- Front handle of spring-opened snips. It holds one blade, the pivot post and a sliding lock.
- Datum: pivot, snips shut; handle end x = 106, its back toward +y, blades meeting at z = 0.
- Blade: z = 0 to 1.8, tang to x = 19, y = 17, two 3 mm holes. Post: 6 mm hexagon above it, to z = 4.2.
- Soft skin, 1.7 mm, over back and flanks; 12.5 mm thick overall.
- Lock: plates at z = ±3.35. Hooks at z = ±2.7, from y = 3.85, occupy x = 25.5 to 33 when back; travel 4.5 mm forward. A sprung tooth at x = 23.5 (back) reaches y = 2.05, on the -z side.
- Spring: 8.0 mm bore, 0.6 mm wire, 7.7 N, end at x = 40.3, y = 4.5.
- The opposite handle has matching stops, shut and at 32 degrees.
- Loads: 150 N squeeze, 40 N pull apart, at x = 70.
- 500,000 a year.

I mould 30% glass-filled nylon round the blade and post, parted at mid-thickness with 1 degree of draft. The plastic stands 0.15 mm behind the blade's inner face, so only steel rubs.

For the lock, a rail on each face runs from y = 1.5 to 3.8 and is 6.4 mm over both. The hooks run behind it in a groove from x = 21 to 33, whose ends stop the 4.5 mm travel. Two notches at x = 23.5 and 19 take the tooth.

The spring end grips an 8.3 mm collar. Inside it a 5.2 mm peg reaches the centre line and meets its opposite. The squeeze puts 260 N on its 2.4 mm flat, or 58 MPa.

A rib 4.4 mm high on the head, and a recess for the opposite one, stop the opening. The pair shares about 10 mm², 41 MPa at 40 N.

The back is cut down for the skin and cored by a 3.2 mm channel, because a solid section this thick would sink.

The part in build123d (millimetres):

```python
"""Upper handle."""

import functools
import math
from build123d import *

OPENING = 32
DRAFT = 1
PLAY = 0.2
BLADE_T = 1.8
TANG = [(1.5, -5.7, 5), (11, -0.5, 8), (19, 1.3, 2), (19, 17, 3), (11, 17, 4), (-2, 5.4, 2)]  # the tangs ride on each other to 13 behind the pivot
BLANK = [(-56, 0.5, 0.3), (-31, -4, 230), *TANG, (-28, 4, 600)]
EDGE, RUN_OUT, WEDGE = [(-60, -0.4), (-30, 3.2), (-14, 4.4)], (-5, 7), 55
FACET_X, FACET_Z, FACET_SLOPE, FACET_SKEW = -55, 0.2, 10, -40  # thins the tip
BOW, BOW_FROM, BOW_TO = 0.22, -8, -57  # the set: closing bends each blade straight, so the edges press with 3 to 4 N where they cross
PIVOT_HOLE = 4  # reamed
ANCHOR_D, ANCHORS = 3, (11.5, 18.5)  # holes along the neck that the resin fills
HALF_T = 6.25
HEAD_R, NECK, INNER_Y = 7.5, 42, 7.5
EDGE_R, NOSE_R, ARMPIT_R, HORN_R, HORN_H = 2, 2.6, 5, 1.2, 0.7
BACK = [(18.5, 22.3), (34, 14), (45, 24), (38.5, 19), (69.5, 27.5), (82.5, 21.5), (104, 12.3)]  # Bezier poles of the back
FLANK = [(16, 15), (32, 11), (44, 11), (40, 10.5), (69, 11), (82, 10.5), (101.5, 10.5)]  # and of the line where its rounding ends
RISE, EDGE_CURVE, BACK_CURVE = (0.7, 0.95), (0.06, 0.15), (0.02, 0.42)  # inner poles of the section, as fractions
LEVELS = 7
WEB_EDGE = [(7, -3.7), (12.5, -1.2), (19, 0.2)]  # behind the head
FIN_EDGE = [(5.5, 7.8), (10.5, 3), (16, 1.5)]  # opposite the other half's web
ROOT_Y = INNER_Y + EDGE_R
ALONG, ACROSS = Vector(1, 0).rotate(Axis.Z, NECK), Vector(0, 1).rotate(Axis.Z, NECK)
GRIP_FROM_Y, GRIP_LINE = 10.3, [(64, 11.5), (108, 10.8)]
GRIP_RIM, GRIP_R = 3.7, 2.3
SKIN = 1.7
CHANNELS = [(22, 97, 9.8, 3.2), (36, 43.5, 6.7, 2.8)]  # from, to, floor, width: they core the handle and the spring's seat
KEY_D, KEY_X, KEY_Y, KEY_PITCH, KEYS = 2.5, 58, 13.5, 12, 3  # holes that key the grip
SET_BACK = 0.15  # of the plastic from the blade's inner face
DISC_D = 8
DISC_H = 0.27
POST_D, POST_L, POST_LEAD = PIVOT_HOLE - 0.08, 2 * BLADE_T + DISC_H, 0.1
POST_AF, POST_HEAD_H = 6, 2.4  # hexagon head, moulded into the upper handle
TAP_DEPTH, TAP_DRILL, DRILL_DEPTH = 4, 2.05, 4.8
SCREW_D = 2.5
RIB_R, RIB_H, RIB_FROM, RIB_TO, RIB_PLAY = 6.2, 4.4, 50, 78, 0.3  # opening stop
RAIL_Y, RAIL_W, RAIL_Z, GROOVE_Z = 1.5, 2.3, 3.2, 1.6
GROOVE_FROM, GROOVE_TO, SHORT_RAIL_TO, TRACK_TO = 21, 33, 25.8, 34.3
TRAVEL = 4.5
CATCH_PLAY = 0.05
CAM, RAIL_CAM, RAIL_LEAD = 35, 1.2, 0.4  # the lock's bolts and the opposite handle's short rails end in slants: shutting the tool pushes a forward button back
DETENT_X, DETENT_H, DETENT_RAMP = 23.5, 0.55, 35  # the lock's sprung tooth drops into a notch at each end of the travel
SEAT_Y, SEAT_Z, SEAT_FROM, SEAT_TO = 4.5, 4.6, 35, 45.4
PEG_X, PEG_D, PEG_R = 40.3, 5.2, 1.4  # the two pegs meet inside the spring and end the stroke
WIRE = 0.6
SPRING_D = 9.2  # wound straight and of one diameter
COLLAR_D, COLLAR_H = SPRING_D - 2 * WIRE + 0.3, 1.5  # the closed end coils are sprung over it and grip
UP, DOWN = (0, 0, 1), (0, 0, -1)
STANDING = (Align.CENTER, Align.CENTER, Align.MIN)


def slope(degrees):
    return math.tan(math.radians(degrees))


def cutting_edge():
    with BuildLine() as line:
        edge = ThreePointArc(*EDGE)
        TangentArc(edge @ 1, RUN_OUT, tangent=edge % 1)
    return line.wire()


def facet_plane():
    return Plane(Pos(FACET_X, 0, FACET_Z) * Rot(Z=FACET_SKEW) * Rot(Y=-FACET_SLOPE))


@functools.cache
def make_blade():
    reach = 25
    with BuildPart() as blade:
        with BuildSketch() as blank:
            Polygon(*[corner[:2] for corner in BLANK], align=None)
            for x, y, radius in BLANK:
                fillet(blank.vertices().sort_by_distance((x, y, 0))[0], radius)
            Circle(PIVOT_HOLE / 2, mode=Mode.SUBTRACT)
            with Locations([ALONG * s for s in ANCHORS]):
                Circle(ANCHOR_D / 2, mode=Mode.SUBTRACT)
        extrude(amount=BLADE_T, both=True)
        with BuildSketch(Plane.XZ):  # the inner face is ground hollow along the blade, and flat on ride and tang
            with BuildLine():
                bow = TangentArc((BOW_FROM, 0), (BOW_TO, -BOW), tangent=(-1, 0))
                Polyline(bow @ 1, (BOW_TO, -BLADE_T), (reach, -BLADE_T), (reach, 0), bow @ 0)
            make_face()
        extrude(amount=reach, both=True, mode=Mode.SUBTRACT)
        edge = cutting_edge()
        with BuildSketch(Plane(edge @ 0, x_dir=(edge % 0).cross(Vector(UP)), z_dir=-(edge % 0))):  # bevel
            rise = Vector(2 * BLADE_T, 0).rotate(Axis.Z, WEDGE)
            Polygon(-rise, rise, (-rise.X, rise.Y), align=None)
        sweep(path=edge, mode=Mode.SUBTRACT)
        split(bisect_by=facet_plane(), keep=Keep.BOTTOM)
    return blade.part


def on_neck(offset, y):
    """The point at height y on a line along the neck, offset from the pivot."""
    return ACROSS * offset + ALONG * ((y - ACROSS.Y * offset) / ALONG.Y)


def levels():
    """Height, edge rounding and back rounding as fractions, from the parting up to the flank."""
    for k in range(LEVELS):
        t = k / (LEVELS - 1)
        yield [3 * t * (1 - t) * (a * (1 - t) + b * t) + t**3 for a, b in (RISE, EDGE_CURVE, BACK_CURVE)]


def back_line(crown, sunk=0):
    return Bezier([Vector(p) + (Vector(q) - Vector(p)) * crown - (0, sunk) for p, q in zip(BACK, FLANK)])


def contour(inset, crown, head):
    """The handle's outline at one level, with the round head or with the short nose."""
    r, inner = HEAD_R - inset, INNER_Y + inset
    with BuildLine() as line:
        back = back_line(crown)
        peak = on_neck(r, (back @ 0).Y + HORN_H)
        horn = Bezier(peak - ALONG * HORN_R, peak, back @ 0 - (back % 0) * HORN_R, back @ 0)
        heel, bulge = Vector((back @ 1).X - 0.5, inner), ((back @ 1).Y - inner) / 2
        Bezier(back @ 1, back @ 1 + (back % 1) * bulge, heel + (bulge, 0), heel)
        if head:
            armpit = CenterArc(on_neck(-HEAD_R - ARMPIT_R, INNER_Y - ARMPIT_R), ARMPIT_R + inset, 90, NECK)
            nose = ThreePointArc(ACROSS * -r, ALONG * -r, ACROSS * r)
            Line(heel, armpit @ 0)
            Line(armpit @ 1, nose @ 0)
        else:
            nose = CenterArc(on_neck(HEAD_R - NOSE_R, INNER_Y + NOSE_R), NOSE_R - inset, 270, NECK - 180)
            Line(heel, nose @ 0)
        Line(nose @ 1, horn @ 0)
    return Face(line.wire())


@functools.cache
def handle_form():
    """Handle and grip as one smooth body; the head lies on the blade's side only."""
    with BuildPart() as form:
        for side in (1, -1):
            loft([Pos(Z=side * HALF_T * z) * contour(EDGE_R * e, crown, side > 0) for z, e, crown in levels()])
    return form.part


def channels(top):
    with BuildPart() as channel:
        for start, end, floor, width in CHANNELS:
            with BuildSketch(Plane.XZ.offset(-floor)), Locations(((start + end) / 2, 0)):
                RectangleRounded(end - start, width, 1)
            extrude(amount=floor - top, taper=-DRAFT)
    return channel.part


@functools.cache
def grip_room(beyond=30):
    """What the handle gives up to the grip: all behind the white rim but a spine of U section."""
    with BuildPart() as spine:
        for z, _, crown in levels():
            with BuildSketch(Plane.XY.offset((HALF_T - SKIN) * z)):
                with BuildLine():
                    top = back_line(crown, SKIN * (1 - crown / 2))
                    Polyline(top @ 0, (0, (top @ 0).Y), (0, 0), ((top @ 1).X, 0), top @ 1)
                make_face()
        loft()
        with Locations([(KEY_X + k * KEY_PITCH, KEY_Y) for k in range(KEYS)]):
            Hole(KEY_D / 2)
    with BuildPart() as room:
        with BuildSketch() as plan:
            with BuildLine():
                line = ThreePointArc(on_neck(HEAD_R - GRIP_RIM, GRIP_FROM_Y), *GRIP_LINE)
                Polyline(line @ 1, ((line @ 1).X, beyond), on_neck(HEAD_R - GRIP_RIM, beyond), line @ 0)
            make_face()
            fillet(plan.vertices().sort_by(Axis.X)[0], GRIP_R)
        extrude(amount=HALF_T + 1, dir=UP, taper=-DRAFT)
        add(spine.part, mode=Mode.SUBTRACT)
        mirror(about=Plane.XY)
        add(channels(beyond - 1))
    return room.part


def sector(inside, outside, start, end):
    with BuildLine() as line:
        a, b = (CenterArc((0, 0), r, start, end - start) for r in (inside, outside))
        Line(a @ 0, b @ 0)
        Line(a @ 1, b @ 1)
    return Face(line.wire())


def rib_plan():
    return sector(RIB_R, HEAD_R + NOSE_R, RIB_FROM, RIB_TO)


def fin_plan():
    with BuildSketch() as plan:
        with BuildLine():
            edge = ThreePointArc(*FIN_EDGE)
            Polyline(edge @ 1, (GROOVE_FROM, RAIL_Y), (GROOVE_FROM, ROOT_Y), ((edge @ 0).X, ROOT_Y), edge @ 0)
        make_face()
    return plan.sketch


@functools.cache
def hollows(upper):
    """What is sunk into the head's inner face: set-back, recess for the other half's rib, and the lower blade's pivot hole."""
    with BuildPart() as hollow:
        with BuildSketch():
            Circle(HEAD_R + 2 * PLAY)
            Polygon((0, 0), (0, -HEAD_R), (GROOVE_FROM, -HEAD_R), (GROOVE_FROM, RAIL_Y), FIN_EDGE[-1], FIN_EDGE[0], align=None)
            add([fin_plan(), rib_plan()], mode=Mode.SUBTRACT)
        extrude(amount=SET_BACK)
        extrude(sector(PIVOT_HOLE, HEAD_R + 2, -RIB_TO - OPENING, 5 - RIB_FROM), RIB_H + RIB_PLAY, dir=UP, taper=DRAFT)
        with BuildSketch(Plane.XY.offset(BLADE_T - PLAY)):  # the recess is open to the blade's edge, and narrower beyond it
            Circle(RIB_R - RIB_PLAY)
        extrude(amount=HALF_T, taper=-DRAFT, mode=Mode.SUBTRACT)
        if not upper:
            Cylinder(PIVOT_HOLE / 2, BLADE_T / 2, align=STANDING)
    return hollow.part


def lock_track(upper):
    """Groove, rail, spring seat and peg on the handle's inner side, alike on both faces."""
    start, hook = GROOVE_FROM - 1, RAIL_Y + RAIL_W
    with BuildPart() as track:
        with BuildSketch():  # floor of the groove
            Polygon((start, RAIL_Y), (TRACK_TO, RAIL_Y), (TRACK_TO, SEAT_Y), (PEG_X, SEAT_Y), (PEG_X, ROOT_Y), (start, ROOT_Y), align=None)
        extrude(amount=GROOVE_Z, taper=DRAFT)
        with BuildSketch():  # rail
            end = [(TRACK_TO, RAIL_Y), (TRACK_TO, hook)] if upper else [
                (SHORT_RAIL_TO - RAIL_CAM, RAIL_Y), (SHORT_RAIL_TO, RAIL_Y + RAIL_CAM / slope(CAM)),
                (SHORT_RAIL_TO, hook - RAIL_LEAD * slope(CAM)), (SHORT_RAIL_TO - RAIL_LEAD, hook)]
            Polygon((start, RAIL_Y), *end, (start, hook), align=None)
        extrude(amount=RAIL_Z, taper=DRAFT)
        with BuildSketch():  # seat; on the upper handle it reaches forward and stops the button
            front = GROOVE_TO if upper else SEAT_FROM
            Polygon((front, SEAT_Y), (SEAT_TO, SEAT_Y), (SEAT_TO, ROOT_Y), (front, ROOT_Y), align=None)
        extrude(amount=SEAT_Z, taper=DRAFT)
        mirror(about=Plane.XY)
        with BuildSketch() as peg:
            for diameter, top in ((PEG_D, 0), (COLLAR_D, SEAT_Y - COLLAR_H)):
                with Locations((PEG_X, top)):
                    Rectangle(diameter / 2, SEAT_Y + 1.5 - top, align=Align.MIN)
            fillet(peg.vertices().group_by(Axis.Y)[0].sort_by(Axis.X)[-1], PEG_R)
            fillet(peg.vertices().group_by(Axis.X)[-1].sort_by(Axis.Y)[0], WIRE)
        revolve(axis=Axis((PEG_X, 0, 0), (0, 1, 0)))
    return track.part


@functools.cache
def handle_blank(upper):
    """A handle before the room for its tang and its grip is taken out."""
    with BuildPart() as handle:
        add([handle_form(), lock_track(upper)])
        with BuildSketch():  # web
            with BuildLine():
                edge = ThreePointArc(*WEB_EDGE)
                Polyline(edge @ 1, (GROOVE_FROM, (edge @ 1).Y), (GROOVE_FROM, ROOT_Y), (HEAD_R, ROOT_Y), edge @ 0 + ACROSS, edge @ 0)
            make_face()
        extrude(amount=RAIL_Z, dir=UP, taper=DRAFT)
        extrude(fin_plan(), RAIL_Z, dir=DOWN, taper=DRAFT)
        extrude(rib_plan(), RIB_H, dir=DOWN, taper=DRAFT)
        if upper:
            with BuildSketch(), Locations([(x, RAIL_Y + DETENT_H + CATCH_PLAY) for x in (DETENT_X, DETENT_X - TRAVEL)]):  # detent notches
                Polygon((0, 0), (-1.5, -1.5 * slope(DETENT_RAMP)), (1.5, -1.5 * slope(DETENT_RAMP)), align=None)
            extrude(amount=-RAIL_Z, mode=Mode.SUBTRACT)
        else:
            with BuildSketch(Plane.XY.offset(BLADE_T / 2)):  # counterbore down to the steel, for the disc spring, washer and screw head
                Circle(DISC_D / 2 + PLAY)
            extrude(amount=HALF_T, taper=-DRAFT, mode=Mode.SUBTRACT)
        add(hollows(upper), mode=Mode.SUBTRACT)
    return handle.part


def inserts(upper):
    """The steel that a handle is moulded round."""
    return [make_blade(), make_pivot_post()] if upper else [make_blade()]


@functools.cache
def make_pivot_post():
    end = BLADE_T - POST_L
    with BuildPart() as post:
        with BuildSketch(Plane.XY.offset(BLADE_T)):
            RegularPolygon(POST_AF / 2, 6, major_radius=False)
        extrude(amount=POST_HEAD_H)
        with Locations((0, 0, end)):
            Cylinder(POST_D / 2, POST_L, align=STANDING)
        chamfer(post.edges().group_by(Axis.Z)[0], POST_LEAD)
        with BuildSketch(Plane.XZ), Locations((0, end)):  # blind thread, so no resin gets in
            Polygon((0, 0), (SCREW_D / 2, 0), (SCREW_D / 2, TAP_DEPTH), (TAP_DRILL / 2, TAP_DEPTH), (TAP_DRILL / 2, DRILL_DEPTH),
                    (0, DRILL_DEPTH + 0.3 * TAP_DRILL), align=None)
        revolve(axis=Axis.Z, mode=Mode.SUBTRACT)
    return post.part


upper = True

with BuildPart() as handle:
    add(handle_blank(upper))
    add([grip_room(), *inserts(upper)], mode=Mode.SUBTRACT)
    if upper:  # the post's head keeps the resin out of the pivot
        Cylinder(PIVOT_HOLE / 2, BLADE_T + POST_HEAD_H, align=STANDING, mode=Mode.SUBTRACT)

result = handle.part
```
